- Keeps a spring-contact connector seated in the hinge socket of a drone's arm.
- Datum: the hinge shaft's centre; x outward, z up.
- The connector fills x = -20 to -11.5, y = ±16.5, z = -9 to -1.2. It stops against the socket in front and must be held from behind and below.
- Its eight plungers, at x = -15.3, push it down; allow 10 N in all. Their travel is 1 mm, of which little may be lost.
- The socket offers two bosses with faces at x = -29.5, y = ±20.3, z = -5.5, for 2.2 mm tapping screws.
- Four leads leave the connector backward, within y = ±13.
- Vibration, damp, -30 to +50 °C.
- 1,600 a year, four per aircraft.

Two directions have to be held, so a 2 mm plate across the bosses carries a tongue and two side arms. The tongue runs under the connector to x = -12 and takes the plungers' force. With 10 N at 14 mm from the plate, its section of 33 × 1.95 mm sees about 7 MPa and sags about 0.1 mm, a tenth of the contacts' travel. That calls for a stiff plastic, hence glass-filled nylon.

The arms end at x = -20 and keep the connector from backing out. A notch 27 mm wide, open at the top, lets soldered leads drop in without threading. Everything points one way from the plate, so a plain two-part mould without slides makes it.

CAD program (CadQuery, mm):

```python
"""Connector bracket."""

import math
import cadquery as cq

CLEAR = {2: 2.4, 2.2: 2.6, 2.5: 2.9, 3: 3.4}
SOCKET_FOOT = -9
PLUG_HALF = 16.5
PLUG_BACK = -20
PLUG_FRONT = -11.5
BRACKET_X, BRACKET_Y, BRACKET_Z = -29.5, 20.3, -5.5


def tan(degrees):
    return math.tan(math.radians(degrees))


def pad(y0, y1, z0, z1, a, b, draft=0, r=0):
    """A block between two y, two z and two x levels, with draft or round corners."""
    width, height = y1 - y0, z1 - z0
    foot = cq.Workplane("YZ", origin=(a, (y0 + y1) / 2, (z0 + z1) / 2)).rect(width, height)
    if draft:
        inset = (b - a) * tan(draft)
        return foot.workplane(offset=b - a).rect(width - 2 * inset, height - 2 * inset).loft(ruled=True)
    return foot.extrude(b - a).edges("|X").fillet(r)


def make_connector_bracket():
    plate = pad(-BRACKET_Y - 3, BRACKET_Y + 3, SOCKET_FOOT - 2, BRACKET_Z + 3, BRACKET_X - 2, BRACKET_X, r=1.5)
    shelf = pad(-PLUG_HALF, PLUG_HALF, SOCKET_FOOT - 1.9, SOCKET_FOOT + 0.05, BRACKET_X, PLUG_FRONT - 0.5, 0.5)
    cheek = pad(PLUG_HALF - 2, PLUG_HALF - 0.2, SOCKET_FOOT - 1, BRACKET_Z + 2.5, BRACKET_X, PLUG_BACK, 1)
    screws = (
        cq.Workplane("YZ", origin=(BRACKET_X - 2, 0, BRACKET_Z))
        .pushPoints([(BRACKET_Y, 0), (-BRACKET_Y, 0)])
        .circle(CLEAR[2.2] / 2)
        .extrude(2)
    )
    leads = pad(-13.5, 13.5, SOCKET_FOOT + 0.6, 0, BRACKET_X - 2, BRACKET_X, r=1)  # way for the leads
    return plate.cut(screws).cut(leads).union(shelf).union(cheek).union(cheek.mirror("XZ"))


result = make_connector_bracket()
```
